- Holds the main switch of a rack power strip and the removable cover that guards it.
- Datum: centre of the front face.
- Switch: snaps into a 30 × 22 cut-out in a 2 mm wall; bezel 31 × 25.
- Cover: its skirt is 31.8 wide, with bulging top and bottom, 32.8 high in the middle. Two spring clips 7 wide, with outer faces 16 above and below the datum, reach 3.8 behind the face. Each has a barb standing out 0.6 that must catch behind a 2 mm wall and needs room to bend inward.
- Channel: mouth 38.6 high; grooves 41 across, 1.3 to 3.2 deep; hook slots 1.9 wide, 39.1 between centres, to 4.6 deep; 34.8 clear behind.
- Neighbours butt 43 apart. The one at the cord end brings its own lip behind the seam; the other has none there.
- Live tabs lie behind, so the clips' openings must not lead to them.
- Loads: finger on the rocker, 15 N knock on the cover.
- Yearly need: 20,000.

Two removable things meet here, a snap-in switch and a clip-on cover, so the face is 2 mm thick for both catches. The part is moulded in PC-ABS V0.

A rim 1.4 thick and 3 high surrounds the switch and locates the cover's skirt with 0.2 play. Its outline bulges to 36 in height to make room for the clips above and below the bezel.

Each clip enters a pocket 8 wide and 2.4 high. The outer edge lies 16.2 from the centre and the barb's tip at 16.6, so 0.4 catches behind the face. The pocket has a floor and an inner wall of 1.2 mm, and is open only toward the channel's wall. A probe in the opening therefore can't go on to the switch's tabs, and the mould can form the ledge without a slide.

Flanges and hooks run in the grooves. One end carries a 2.5 lip behind the neighbour that has none.

CAD program (CadQuery, mm):

```python
"""Switch panel."""

import cadquery as cq

DRAFT = 0.5
BODY = 43.6
OPENING = 38.6
LIP = 1.3
GROOVE = 1.9
HOOK = 1.3
HOOK_DEPTH = 1.4
SWITCH_PANEL = 43
PANEL_WALL, SEAM_CHAMFER = 2, 0.3
PLAY, SIDE_PLAY, LEAD_IN = 0.15, 0.3, 0.4  # a side in the grooves: in depth, and across the channel's mouth
LAP, LAP_T = 2.5, 1.2  # a lip lies behind each seam
FLANGE_FRONT, FLANGE_BACK = LIP + PLAY, LIP + GROOVE - PLAY
FLANGE_SPAN, FLANGE_WIDTH = BODY - 2 * (LIP + SIDE_PLAY), 3
HOOKS_APART, RIB_SPAN, PANEL_RIB = FLANGE_SPAN - HOOK, 33.6, 1.2
CUTOUT = (30, 22)
RIM, RIM_WALL, RIM_HEIGHT = (35, 30.5, 36), 1.4, 3  # width, height at the ends and in the middle
COVER_PLAY = 0.2
CLIP_WIDTH = 7
CLIP_Y = 16
CLIP_DEPTH = 3.8
POCKET, POCKET_WALL = (2.4, CLIP_WIDTH + 1, CLIP_DEPTH + 0.4), 1.2  # a walled pocket takes each clip


def barrel(width, end_height, height):
    """A rectangle whose top and bottom bulge."""
    outline = (
        cq.Workplane("XY")
        .moveTo(width / 2, end_height / 2)
        .threePointArc((0, height / 2), (-width / 2, end_height / 2))
        .lineTo(-width / 2, -end_height / 2)
        .threePointArc((0, -height / 2), (width / 2, -end_height / 2))
        .close()
    )
    face = cq.Face.makeFromWires(outline.val())
    rounded = face.fillet2D(3, face.Vertices())
    return cq.Workplane("XY").newObject([rounded.outerWire()]).toPending()


def panel_section():
    """A face with a hooked flange for each groove: y runs across the panel, z is negative behind the face."""
    side, flange = OPENING / 2 - SIDE_PLAY, FLANGE_SPAN / 2
    half = [
        (side, 0),
        (side, -FLANGE_FRONT),
        (flange, -FLANGE_FRONT),
        (flange, -FLANGE_BACK - HOOK_DEPTH),
        (flange - HOOK, -FLANGE_BACK - HOOK_DEPTH),
        (flange - HOOK, -FLANGE_BACK),
        (flange - FLANGE_WIDTH, -FLANGE_BACK),
        (flange - FLANGE_WIDTH, -PANEL_WALL),
    ]
    return cq.Workplane("YZ").polyline(half + [(-y, z) for y, z in reversed(half)]).close()


def panel(length):
    """A plain panel, its face on z = 0 and looking up; at one end, a lip reaches behind its neighbour."""
    end, top = length / 2, -PANEL_WALL - PLAY
    plate = panel_section().extrude(end, both=True)
    plate = plate.faces(">Z").edges("|Y").chamfer(SEAM_CHAMFER)
    plate = (
        plate.edges("|Z")
        .filter(lambda e: abs(e.Center().y) > HOOKS_APART / 2 - HOOK and e.Center().z < top)
        .chamfer(LEAD_IN)
    )
    lap = (
        cq.Workplane("XZ")
        .polyline([
            (end - PANEL_RIB, -PANEL_WALL),
            (end - PANEL_RIB, top - LAP_T),
            (end + LAP, top - LAP_T),
            (end + LAP, top - LEAD_IN),
            (end + LAP - 2 * LEAD_IN, top),
            (end, top),
            (end, -PANEL_WALL),
        ])
        .close()
        .extrude(RIB_SPAN / 2, both=True)
    )
    return plate.union(lap)


def clip_pockets():
    return (
        cq.Workplane("XY")
        .rarray(1, 2 * (CLIP_Y + COVER_PLAY) - POCKET[0], 1, 2)
        .rect(POCKET[1], POCKET[0])
        .extrude(-POCKET[2], taper=DRAFT)
    )


rim = barrel(*RIM).extrude(RIM_HEIGHT, taper=6 * DRAFT)
rim = rim.cut(barrel(*RIM).offset2D(-RIM_WALL).extrude(RIM_HEIGHT, taper=-DRAFT))
rim = rim.faces(">Z").edges().fillet(RIM_WALL / 4)

cutout = cq.Workplane("XY").rect(*CUTOUT).extrude(-PANEL_WALL)

# the pockets open only toward the body's walls
wall_depth = POCKET[0] - COVER_PLAY + POCKET_WALL
pocket_walls = (
    cq.Workplane("XY", origin=(0, 0, -PANEL_WALL))
    .rarray(1, 2 * CLIP_Y - wall_depth, 1, 2)
    .rect(POCKET[1] + 2 * POCKET_WALL, wall_depth)
    .extrude(PANEL_WALL - POCKET[2] - POCKET_WALL, taper=DRAFT)
)

result = panel(SWITCH_PANEL).union(rim).cut(cutout).union(pocket_walls).cut(clip_pockets())
```
